Water leaves the beating valve of a pool cleaner through this pipe. The momentum of the water in it gives each forward jolt. Distances are from its lower end.

- Valve: a soft cuff, 24.6 mm bore, covers the first 14 mm. It has an inside groove, 25.4 mm across, from 1.5 to 3 mm. A ring, 29 mm bore, slides down over the pipe from its upper end and clamps the cuff from 4.5 to 9.5.
- Carrier: a plate with a 26.4 mm hole, from 16 to 18.5. The hole widens to 27 mm at the plate's underside. Above it, four sprung fingers end at 28 and close to 25 mm. The pipe enters from below, must not drop back, and comes out by hand.
- The jolts push the pipe up against the plate with 20 N, 6 times a second.
- Round it is a hose pipe, 30.2 mm bore at its ends and 28 mm in the middle, ending at 253. Suction must pass between the two.
- Bore area: nowhere below the valve's 316 mm².
- Momentum: at least 0.35 N·s at 6 m³/h.
- Chlorinated water, 0 to 45 °C.

Make 40,000 a year.

Momentum is density x flow x length, whatever the bore. At 6 m³/h, 238 mm gives 1000 x 0.00167 x 0.238 = 0.4 N·s, and the pipe still ends 15 mm inside the hose pipe.

It is moulded in PP, which bears chlorine, on two cores that meet in the middle. Their draft narrows the bore from 22.6 mm at the ends to 20.1 mm, or 317 mm², just above the valve's area. The outside stays at 25 mm, so at least 1.5 mm a side is left for the suction.

A 28.6 mm collar just under the carrier's plate takes the thrust, at 20 N over about 70 mm² = 0.3 MPa. It is no wider, so that the cuff's 29 mm ring slides past it. Above the fingers a bead, 0.55 mm high, stops the pipe dropping. Its underside slopes at 45°, so a firm push frees it. A lower bead, 0.4 mm high, fits the cuff's groove.

The part in FreeCAD (millimetres):

```python
"""Inner pipe. Carries the water column from the diaphragm to the hose. It snaps straight into the cartridge, and its stop takes each beat's thrust"""

import math
import FreeCAD as App
import Part
from FreeCAD import Vector

CORE_DRAFT = 0.6
CORE_SLOPE = math.tan(math.radians(CORE_DRAFT))
GATE_FLAT = 0.5  # sinks a gate's vestige
MOUTH_AT = 20
FLOOR_Z = 17
DIAPHRAGM_AT = MOUTH_AT + FLOOR_Z
FLANGE_T = 5
FLANGE_SQUEEZE = 1
DIAPHRAGM_LEN = 132
CUFF_LEN = 15
INNER_AT = DIAPHRAGM_AT + DIAPHRAGM_LEN - CUFF_LEN + 1
INNER_R, INNER_BORE_R, INNER_LEN, INNER_BEAD = 12.5, 11.3, 238, 0.4
STOP_R, STOP_T, SNAP_BEAD = 14.3, 2, 0.55
CARTRIDGE_AT = DIAPHRAGM_AT + FLANGE_T - FLANGE_SQUEEZE
LOCATOR_Z, LOCATOR_T = DIAPHRAGM_AT + DIAPHRAGM_LEN + STOP_T - CARTRIDGE_AT, 2.5
FINGER_LEN = 9.5


def section(corners):
    """Half a section through the z axis, to revolve."""
    points = [Vector(r, 0, z) for r, z in corners]
    return Part.Face(Part.makePolygon(points + points[:1]))


locator, middle, snap = CARTRIDGE_AT + LOCATOR_Z - INNER_AT, INNER_LEN / 2, INNER_R + SNAP_BEAD
catch = locator + LOCATOR_T + FINGER_LEN - 0.04
bead = [(INNER_R - 0.4, 0), (INNER_R + INNER_BEAD, 1.5), (INNER_R + INNER_BEAD, 3), (INNER_R, 4)]
stop = [(INNER_R, locator - STOP_T), (STOP_R, locator - STOP_T), (STOP_R, locator)]
journal = [(snap, locator), (snap, locator + LOCATOR_T - 0.5), (INNER_R, locator + LOCATOR_T + 1.5)]
snap_bead = [(INNER_R, catch), (snap, catch + SNAP_BEAD), (snap, catch + 1.2), (INNER_R, catch + 3.5)]
tip = [(INNER_R, INNER_LEN - 1), (INNER_R - 0.4, INNER_LEN)]
bore = [(INNER_BORE_R, INNER_LEN), (INNER_BORE_R - middle * CORE_SLOPE, middle), (INNER_BORE_R, 0)]
pipe = section(bead + stop + journal + snap_bead + tip + bore).revolve(Vector(0, 0, 0), Vector(0, 0, 1), 360)

stop_rim = [
    e
    for e in pipe.Edges
    if isinstance(e.Curve, Part.Circle)
    and abs(e.Curve.Radius - STOP_R) < 1e-4
    and abs(e.Curve.Center.z - (locator - STOP_T)) < 1e-4
]
pipe = pipe.makeFillet(0.3, stop_rim)

gate_flat = Part.makeBox(GATE_FLAT + 1, 2 * STOP_R, INNER_LEN, Vector(STOP_R - GATE_FLAT, -STOP_R, 0))
pipe = pipe.cut(gate_flat)

result = pipe
Part.show(result)
```
